Where a drone's landing leg meets a cross tube, a two-part clamp grips both, and this is one part; a mirror-image partner closes the other side of the plane through both tube axes. From the point where the axes cross, the 26 mm leg runs straight through, and the 18 mm cross tube, 1.5 mm thick, leaves at 80.2° to it, its end standing 20 mm away. A hard landing loads the cross tube with about 480 N along its axis, in mud, sun and spray, and 1,200 of this hand are needed a year.

At 1,200 a year a small mould pays, and splitting the clamp through the tube axes lets each half leave it without undercuts. PA6-GF30 is stiff enough to clamp and doesn't corrode.

Each half is a 3 mm shell. It covers 60 mm of the leg and reaches 72 mm along the cross tube, which is therefore held over 52 mm. A shoulder 20 mm from the leg's axis takes push; clamping friction takes pull, and that grip has to be tested.

The shell starts 0.5 mm off the middle plane. Two halves leave a 1 mm gap, so the screws squeeze the tubes before the plastic meets. A 4 mm web fills the angles between the tubes and has two 4.5 mm holes for M4 screws, one on each side of the cross tube. The web's edge has 2° of draft and the shell's ends slope by about 3.4°.

CAD program (CadQuery, mm):

```python
"""Tee half A."""

import math
import cadquery as cq

X, Z = cq.Vector(1, 0, 0), cq.Vector(0, 0, 1)
CLEAR = {3: 3.4, 4: 4.5, 5: 5.5, 6: 6.6, 8: 9}  # ISO 273 medium
BEAM_Y = 258.5
LEG_D = 26
LEG_WALL = 1.5
SKID_Z = 28
SPLAY = 10
SOCKET_BOLT_Z = 436
KNEE = (312, 124)
BRACE_D = 18
BRACE_STOP = 20  # from the leg's axis to the shoulder in a tee
TEE_WALL, TEE_L, TEE_BRANCH, TEE_GAP, TEE_WEB, TEE_SCREWS = 3, 60, 72, 0.5, 4, [(27, 18), (21, -18)]


def polar(r, angle):
    return r * math.cos(math.radians(angle)), r * math.sin(math.radians(angle))


def rod(at, along, d, length):
    return cq.Workplane(cq.Plane(at, normal=along)).circle(d / 2).extrude(length)


def beyond(at, way):
    """A block that fills the space past a plane."""
    return cq.Workplane(cq.Plane(at, normal=way)).rect(300, 300).extrude(100)


# the leg's slope, from the knee to the socket's bolt in the plane of its skid
LEG_RUN = BEAM_Y - KNEE[0]
LEG_RISE = (SOCKET_BOLT_Z - SKID_Z) / math.cos(math.radians(SPLAY)) - KNEE[1]
TEE_ANGLE = math.degrees(math.acos(math.sin(math.radians(SPLAY)) * LEG_RISE / math.hypot(LEG_RUN, LEG_RISE)))

leg = cq.Vector(*polar(1, TEE_ANGLE), 0)


def tee_body():
    """Half of a tee, split in the plane of its tubes: the brace runs along x."""
    web = [(-4, -28), (24, -25), (46, -8), (46, 8), (30, 25), (5, 28)]
    outline = cq.Sketch().polygon([*web, web[0]]).vertices().fillet(4)
    tee = (
        rod((0, 0, 0), X, BRACE_D + 2 * TEE_WALL, TEE_BRANCH + 10)
        .union(rod(leg * -TEE_L, leg, LEG_D + 2 * TEE_WALL, 2 * TEE_L))
        .union(cq.Workplane("XY").placeSketch(outline).extrude(TEE_GAP + TEE_WEB, taper=2))
    )
    for way, reach in ((leg, TEE_L / 2), (leg * -1, TEE_L / 2), (X, TEE_BRANCH)):
        tee = tee.cut(beyond(way * reach, way + Z * 0.06))
    return tee.cut(beyond((0, 0, TEE_GAP), Z * -1))


def tube_room():
    """The room for the tubes."""
    return (
        rod((0, 0, 0), X, BRACE_D, TEE_BRANCH + 10)
        .cut(beyond((BRACE_STOP, 0, BRACE_D / 2), Z * 0.03 - X))
        .union(rod((0, 0, 0), X, BRACE_D - 2 * LEG_WALL, TEE_BRANCH))
        .union(rod(leg * -TEE_L, leg, LEG_D, 2 * TEE_L))
    )


screw_holes = (
    cq.Workplane("XY", origin=(0, 0, TEE_GAP))
    .pushPoints(TEE_SCREWS)
    .circle(CLEAR[4] / 2)
    .extrude(TEE_WEB)
)

result = tee_body().cut(tube_room()).cut(screw_holes)
```
